- Outlet under the pickup recess of a coffee kiosk, through which spills leave for a waste tank.
- Above: a 1.5 mm stainless floor that slopes 3°. The part joins its underside without a leak, and the floor's hole will be cut to suit the bore.
- Below: a soft drain hose with a 12 mm bore, pushed on by hand and held by a clip.
- A whole spilled cup, 240 ml, should be gone within a minute with 5 mm of liquid over the hole.
- Coffee, milk and cleaning agents; no pressure.
- Yearly need: 100.

A 12 mm hose sets the outside at 12 mm, a stock tube size, so the part is a length of 304 tube sawn square. Stainless suits both the milk and the weld to the floor above.

The wall of 1.5 mm equals the floor's thickness, which makes the weld easy to balance, and leaves a 9 mm bore. With 5 mm of liquid above it the outflow is about 0.6 × 64 mm² × 0.31 m/s = 12 ml/s, so 240 ml leaves in some 20 s.

The length is 25 mm, about two hose diameters, enough for the hose and a clip below the weld. There is no barb: nothing presses the hose off, and a plain end needs no turning.

The part in OpenSCAD (millimetres):

```openscad
// Drain stub.

$fn = 96;

DRAIN_D = 12;
DRAIN_BORE = 9;
DRAIN_L = 25;

eps = 0.01;

module ring(d, bore, length, z = 0) {
    translate([0, 0, z])
        difference() {
            cylinder(d = d, h = length);
            translate([0, 0, -eps])
                cylinder(d = bore, h = length + 2 * eps);
        }
}

module drain_stub() {
    ring(DRAIN_D, DRAIN_BORE, DRAIN_L);
}

drain_stub();
```
